Users of a bench wire stripper set the depth of cut by turning a vertical M12 screw, often through twenty turns or more, with dirty or gloved hands. Design the knob.

- Torque is 1.6 N m at the heaviest cut, for no more than 60 N at the rim.
- A setting of 0.1 mm, which is 21° of turn, must be easy to make by hand.
- The knob is moulded round a brass insert, 18 mm in diameter and 18 long, threaded M12 through, knurled outside and with a groove round its middle. The insert's end is flush with the knob's lower face.
- Below it is a jam nut, 18 mm across flats, which a spanner must reach.
- Oil, dust and knocks are usual.

One knob per machine, 4,000 a year.

At 60 mm in diameter, 1.6 N m is 53 N at the rim, and 21° moves the fingers 11 mm. Seven shallow scallops, 3.5 mm deep, give a dirty glove some hold. The domed top suits the palm.

The lobed rim stands on an 18 mm high hub, which lifts it above the jam nut and leaves room for a spanner. The hub is 30 mm wide and surrounds the brass insert with about 6 mm of phenolic.

Phenolic (bakelite) resists oil and is press moulded over the insert. It asks for draft and even walls. The outside therefore leans 1°, and the mould parts under the lobes. A ring-shaped recess, 8 mm deep, is cored from below round the hub, and a 10 mm hole continues above the insert to 29 mm, made by the pin on which the insert stands. Both lighten the thick middle, which would otherwise cure slowly.

The part in CadQuery (millimetres):

```python
"""Top knob."""

import math
import cadquery as cq

DRAFT = 2
LOBES, KNOB_DRAFT = 7, 1
TOP_KNOB = dict(d=60, hub_d=30, hub_h=18, rim_h=12.5, dome_h=6, scallop=3.5)
KNOB_RECESS_D, KNOB_RECESS, KNOB_PIN_D, KNOB_PIN_H = 44, 8, 10, 29  # cored from below
INSERT_D, INSERT_L, INSERT_GROOVE_D, INSERT_GROOVE_W = 18, 18, 16, 3


def turned(points):
    """A solid about Z from its half section, given as (radius, z)."""
    return cq.Workplane("XZ").polyline(points).close().revolve(360, (0, 0, 0), (0, 1, 0))


def star_knob(d, hub_d, hub_h, rim_h, dome_h, scallop):
    """A lobed, domed knob whose hub stands on z = 0. The mould parts under the lobes."""
    lean, height, cutter = math.tan(math.radians(KNOB_DRAFT)), rim_h + dome_h, 0.16 * d
    top, rim_r = hub_h + height, d / 2 - lean * rim_h
    half = math.atan(dome_h / rim_r)  # half the angle of the dome's arc
    dome_r = rim_r / math.sin(2 * half)
    knob = (
        cq.Workplane("XZ")
        .moveTo(0, 0)
        .lineTo(hub_d / 2 - lean * hub_h, 0)
        .lineTo(hub_d / 2, hub_h)
        .lineTo(d / 2, hub_h)
        .lineTo(rim_r, hub_h + rim_h)
        .threePointArc((dome_r * math.sin(half), top - dome_r * (1 - math.cos(half))), (0, top))
        .close()
        .revolve(360, (0, 0, 0), (0, 1, 0))
    )
    cone = cq.Solid.makeCone(cutter, cutter + lean * height, height)
    scallops = (
        cq.Workplane("XY", origin=(0, 0, hub_h))
        .polarArray(d / 2 - scallop + cutter, 360 / LOBES / 2, 360, LOBES)
        .eachpoint(lambda loc: cone.moved(loc), True)
    )
    return (
        knob.cut(scallops)
        .edges()
        .filter(lambda e: e.geomType() == "BSPLINE" and abs(e.tangentAt(0.5).z) > 0.99)
        .fillet(d / 15)
        .faces(">Z")
        .edges()
        .fillet(d / 50)
    )


def make_knob_insert():
    """Bush, M12 inside, keyed into the knob by its groove and a knurl, which is drawn plain."""
    outer, groove, low, high = INSERT_D / 2, INSERT_GROOVE_D / 2, (INSERT_L - INSERT_GROOVE_W) / 2, (INSERT_L + INSERT_GROOVE_W) / 2
    return turned([(6, 0), (outer, 0), (outer, low), (groove, low), (groove, high), (outer, high), (outer, INSERT_L), (6, INSERT_L)])


hub_r, hub_h = TOP_KNOB["hub_d"] / 2, TOP_KNOB["hub_h"]
slope = KNOB_RECESS * math.tan(math.radians(DRAFT))
recess = turned([
    (hub_r, hub_h),
    (KNOB_RECESS_D / 2, hub_h),
    (KNOB_RECESS_D / 2 - slope, hub_h + KNOB_RECESS),
    (hub_r + slope, hub_h + KNOB_RECESS),
])
bore = cq.Workplane("XY").circle(12 / 2).extrude(INSERT_L)
pin = (
    cq.Workplane("XY", origin=(0, 0, INSERT_L))
    .circle(KNOB_PIN_D / 2)
    .extrude(KNOB_PIN_H - INSERT_L, taper=DRAFT)
)

result = star_knob(**TOP_KNOB).cut(recess).cut(make_knob_insert()).cut(bore).cut(pin)
```
